Each side of a robot's wrist has a long cast cover over belt or cables. A seal is needed under each cover, two per robot, 300 a year.

- Datum: the tilt axis, with x forward. The joint's outer edge wraps a circle of R136 at x = 0 and one of R120 at x = -298.
- Both joint faces are milled flat and 23 mm wide.
- Thirteen M6 screws sit 14 mm in from the edge: at ±22° and ±67° on R122; on both straight sides at x = -63, -168 and -273; and at 137°, 180° and 223° on R106 about the rear centre.
- The closed joint is 0.85 mm thick.
- Coolant and grease, 0 to 45 °C outside, up to 35 K warmer inside. Target IP67.

Oil, grease and coolant point to NBR. Both faces are flat, so a flat gasket cut from 1 mm sheet is enough; a moulded seal would need a mould and a groove in two castings. Closing to 0.85 mm squeezes it by 15 %.

The outline is cut 3 mm inside the joint's edge, so that the rubber doesn't show or catch. Its window follows the inner edge of the joint face. That leaves a band 20 mm wide. Rubber keeps its volume: squeezed to 0.85 mm, the band spreads to 20 / 0.85 = 23.5 mm, about 1.8 mm each way, and its outline stays some 1.2 mm inside the joint's edge. Cut only 1 mm inside, the band would be 22 mm wide, spread about 1.9 mm each way and stand some 0.9 mm out of the joint. The Ø6.6 holes keep 7.7 mm of rubber outside them and 5.7 mm inside, so water that gets to a screw still has rubber to cross.

The screws are up to 111 mm apart, and the squeeze will be lowest midway between them. That is where an immersion test should look first.

The part in CadQuery (millimetres):

```python
"""Cover gasket."""

import math
import cadquery as cq

GASKET = 1
OVAL_FRONT_R, OVAL_REAR_R, OVAL_CENTRES, OVAL_RIM, OVAL_SCREW_INSET = 136, 120, 298, 23, 14
CLEAR = {3: 3.4, 4: 4.5, 5: 5.5, 6: 6.6, 8: 9, 10: 11, 12: 13.5, 16: 17.5, 24: 25}


def polar(radius, angle):
    return radius * math.cos(math.radians(angle)), radius * math.sin(math.radians(angle))


def oval(inset):
    """The outline of a band round two circles."""
    front, rear = OVAL_FRONT_R - inset, OVAL_REAR_R - inset
    angle = 180 - math.degrees(math.acos((front - rear) / OVAL_CENTRES))
    (front_x, front_y), (rear_x, rear_y) = polar(front, angle), polar(rear, angle)
    return (
        cq.Workplane("XY")
        .moveTo(front_x, -front_y)
        .threePointArc((front, 0), (front_x, front_y))
        .lineTo(rear_x - OVAL_CENTRES, rear_y)
        .threePointArc((-OVAL_CENTRES - rear, 0), (rear_x - OVAL_CENTRES, -rear_y))
        .close()
    )


def oval_screws():
    front, rear = OVAL_FRONT_R - OVAL_SCREW_INSET, OVAL_REAR_R - OVAL_SCREW_INSET
    sides = [(x, side * (front + (front - rear) * x / OVAL_CENTRES)) for x in (-63, -168, -273) for side in (1, -1)]
    return [polar(front, a) for a in (-67, -22, 22, 67)] + sides + [(x - OVAL_CENTRES, z) for x, z in (polar(rear, a) for a in (137, 180, 223))]


result = (
    oval(3)  # the squeezed rubber spreads 1.8 mm toward the joint's edge
    .extrude(GASKET)
    .cut(oval(OVAL_RIM).extrude(GASKET))
    .faces(">Z")
    .workplane(origin=(0, 0, GASKET))
    .pushPoints(oval_screws())
    .hole(CLEAR[6])
)
```
